- Cuts the air drag of a round landing-gear leg on an unmanned aircraft cruising at 28 m/s.
- The leg is a steel tube, 32 mm across, and works as a spring. Distances run up the leg from the skid's axis: a socket ends at 82, and the tube is straight from there to 371, where a bend with a fairing of its own begins.
- The piece is slid on from the leg's foot before the socket goes on, then glued.
- Nothing else stands near the leg fore or aft.
- Grit and grass strike it at every landing.
- Two legs per aircraft, 24 pieces a year.

A bare tube of this length drags about 480 x 0.032 x 0.284 x 1.1 = 4.8 N. A teardrop a little over three times as long as it is thick should leave roughly 1 N.

I wrap one sheet of 5052 round the front of the tube and run two flats back to a thin tail, 105 mm in all. The nose has an inside radius of 16.1 mm, so the tube itself centres the fairing, with 0.1 mm for glue. It sets neither angle nor height: the tail is turned straight aft and the lower end held at 86 until the glue has cured. Each flat stops 1 mm short of the point where they would meet, so the edges don't collide when the blank is rolled.

The tail is filled, because an open one won't do. Each flat is then 86 mm of thin sheet held along one edge only: 100 Pa, about a fifth of the airstream's 480 Pa, bends its free edge by some 4 mm. The two raw edges also stand at shin height, where they can cut a hand and catch grass. So once the piece is glued to the leg, the flats are sprung apart and sanded inside, and the last 5 mm between them is filled with thickened epoxy over the whole length. It is rounded over both edges to a radius of 1 mm, and the flats are taped together until it has cured. Held along both edges, a flat bends by only about 0.2 mm under the same 100 Pa. The filling adds about 3 g; the model shows it as one with the sheet.

The sheet is 0.3 mm and the piece weighs about 55 g with its filling. It will dent in rough grass. The sheet is cheap to replace, but the work is not: the socket comes off the leg first, and the old glue has to be scraped from the tube.

Its length is 284 mm. Starting at 86, it clears the socket by 4 mm and ends just under the bend.

The model, in CadQuery:

```python
"""Front leg fairing. z = 0 is its lower end, 86 up the leg from the skid's axis; the tail points aft, to +y."""

import math
import cadquery as cq

LEG_D = 32
LEG_SPLAY = 30
KNEE_R = 140
SHOE_D = 42
ARCH_Z = (412, 512)
FAIRING_CHORD, FAIRING_WALL, FAIRING_FROM = 105, 0.3, 86
TAIL_FILL, TAIL_R = 5, 1  # thickened epoxy: its depth between the flats, and its round over their edges


def sin(a):
    return math.sin(math.radians(a))


def cos(a):
    return math.cos(math.radians(a))


def tan(a):
    return math.tan(math.radians(a))


KNEE_ANGLE = 90 - LEG_SPLAY
KNEE_RUN = KNEE_R * tan(KNEE_ANGLE / 2)
LEG_TOP = [(z - SHOE_D / 2) / cos(LEG_SPLAY) - KNEE_RUN for z in ARCH_Z]  # from the skid's axis to the bend
FAIRING_R = LEG_D / 2 + 0.1
FAIRING_TAIL = FAIRING_CHORD - FAIRING_R
FAIRING_HALF = math.degrees(math.asin(FAIRING_R / FAIRING_TAIL))
FAIRING_FLAT = FAIRING_TAIL * cos(FAIRING_HALF) - 1  # each flat stops short of the other


def fairing_length(k):
    return round(LEG_TOP[k] - FAIRING_FROM - 1)


def make_leg_fairing(k):
    length = fairing_length(k)
    r, ro = FAIRING_R, FAIRING_R + FAIRING_WALL
    x, y = r * cos(FAIRING_HALF), r * sin(FAIRING_HALF)
    xo, yo = ro * cos(FAIRING_HALF), ro * sin(FAIRING_HALF)
    dx, dy = FAIRING_FLAT * sin(FAIRING_HALF), FAIRING_FLAT * cos(FAIRING_HALF)
    sheet = (
        cq.Workplane("XY")
        .moveTo(x - dx, y + dy)
        .lineTo(x, y)
        .threePointArc((0, -r), (-x, y))
        .lineTo(dx - x, y + dy)
        .lineTo(dx - xo, yo + dy)
        .lineTo(-xo, yo)
        .threePointArc((0, -ro), (xo, yo))
        .lineTo(xo - dx, yo + dy)
        .close()
        .extrude(length)
    )

    # the filling, drawn as cured on the leg; it overlaps the sheet by half its wall
    tail_y = FAIRING_TAIL - TAIL_R
    top = TAIL_R * tan(FAIRING_HALF) + FAIRING_WALL / 2
    bottom = (TAIL_FILL + TAIL_R) * tan(FAIRING_HALF) + FAIRING_WALL / 2
    filling = (
        cq.Workplane("XY")
        .polyline([
            (-bottom, tail_y - TAIL_FILL),
            (bottom, tail_y - TAIL_FILL),
            (top, tail_y),
            (-top, tail_y),
        ])
        .close()
        .extrude(length)
    )
    tail = cq.Workplane("XY").center(0, tail_y).circle(TAIL_R).extrude(length)
    return sheet.union(filling).union(tail)


result = make_leg_fairing(0)
```
